Pole piece for the rotor of an eight-pole servo motor. Each rotor has two rows of eight, so 320,000 are needed a year.

Radii from the shaft axis:
- It sits on a round steel core of 22 mm radius. Ribs on the core, 1.2 mm wide and 0.6 mm high, stand every 45° and place it. Each row has 23 mm of length.
- The stator's bore has a radius of 26.5 mm. A wound band of 0.3 mm goes over the row, and 0.5 mm must remain to run in.
- The motor gives 3 Nm continuously and 8 Nm at peaks, from a rotor 46 mm long.
- The twelve stator slots should cause as little cogging as possible.
- Speed up to 6,000 rpm.
- The motor's casing may pass 100 °C, and the rotor has no cooling of its own.

Torque from such a short rotor needs a strong field, so the material is sintered NdFeB, in a grade for high temperature (42SH). Band and running gap take 0.8 mm of the 4.5 mm between core and stator, and the magnet gets the other 3.7 mm.

Its outer face has a radius of 16 mm, much tighter than the rotor's. The magnetic gap therefore grows from 0.8 mm at the middle to about 1.6 mm at the edges. The field fades toward each edge instead of stopping abruptly, which softens the cogging.

The seat is ground to the core's 22 mm radius for a thin, even glue line. With a width of 15.5 mm there is about 0.1 mm to the rib on each side. The length is 22.6 mm, 0.2 mm short of the row at each end.

One magnet weighs about 9 g and pulls outward with 0.009 × 628² × 0.0233 = 83 N at full speed. Nickel plating protects it from rust. It is magnetised on the finished rotor.

CAD program (CadQuery, mm):

```python
"""Magnet."""

import cadquery as cq

CORE_L = 46
ROWS = 2
ROTOR_R = 22
MAGNET_W = 15.5
MAGNET_T = 3.7
CROWN_R = 16
ROW_L = CORE_L / ROWS
MAGNET_L, CROWN_X = ROW_L - 0.4, ROTOR_R + MAGNET_T - CROWN_R
stock = 0

crown = cq.Workplane("XY").center(CROWN_X, 0).circle(CROWN_R + stock).extrude(MAGNET_L)
strip = cq.Workplane("XY").center(CROWN_X, 0).rect(2 * CROWN_R + 1, MAGNET_W).extrude(MAGNET_L)
rotor = cq.Workplane("XY").circle(ROTOR_R - stock).extrude(MAGNET_L)

magnet = crown.intersect(strip).cut(rotor)

result = magnet
```
